- The bulkhead ties the two sides of a small tracked robot together and keeps them square. This part is one of its two faces, glued to a 4 mm plywood core that is cut to match.
- Sizes are from the bulkhead's centreline and top edge.
- Side plates: 192 mm apart, face to face. The bulkhead drops in between them.
- Cross bars: a 10 mm square tube lies along the top edge, and a 12 mm one from 128 to 140 mm down. Their M4 bolts are 87 mm either side of centre, 5 and 134 mm down.
- Switch shelf: M4 bolts 31 mm down, 20 and 70 mm to one side of centre. A blow on its stop button pulls the one nearer the centre with about 150 N and the other with about 35 N.
- Indoor, dry.
- Two needed this year.

Keeping two sides square calls for a panel that is stiff in its own plane, and the shelf's bolts also try to bend it. Thin metal on both faces of the core answers both. I take 0.5 mm 5052-H32, laser-cut as a plain flat blank that fits either face.

The width is 191 mm, which leaves 0.5 mm at each side plate so that the panel drops in without being forced. The height is 140 mm, from the top of the upper bar to the bottom of the lower one, so both tubes bear on it over their full depth.

All six holes are 4.5 mm for M4. The bolts clamp the panel and nothing has to be centred by it, so one clearance size does for bars and shelf alike.

CAD program (FreeCAD, mm):

```python
"""Bulkhead skin. The origin is the middle of the top edge, and y runs down."""

import FreeCAD as App
import Part
from FreeCAD import Vector

CORE, SKIN = 4, 0.5
PLATE = CORE + 2 * SKIN
BLOCK_W = 19
MOTOR_X = 53  # from the centreline to the motor plate; INNER_X is to the side plate
INNER_X = MOTOR_X + PLATE + 2 * BLOCK_W
M4_HOLE = 4.5
BAR = 12
TOP_BAR = 10
ANGLE_HOLE = 9
BAR_BOLT_X = INNER_X - ANGLE_HOLE
BULKHEAD_H = 140
BULKHEAD_W = 2 * INNER_X - 1
SHELF_DOWN = 16
SHELF_BOLT_X, SHELF_BOLT_DOWN = (-70, -20), 15
BULKHEAD_BARS = (TOP_BAR / 2, BULKHEAD_H - BAR / 2)

thickness = SKIN

sheet = Part.makeBox(BULKHEAD_W, BULKHEAD_H, thickness, Vector(-BULKHEAD_W / 2, 0, 0))
bolts = [(x, down) for x in (-BAR_BOLT_X, BAR_BOLT_X) for down in BULKHEAD_BARS]
bolts += [(x, SHELF_DOWN + SHELF_BOLT_DOWN) for x in SHELF_BOLT_X]
holes = [Part.makeCylinder(M4_HOLE / 2, thickness + 2, Vector(x, down, -1)) for x, down in bolts]

result = sheet.cut(holes)
Part.show(result)
```
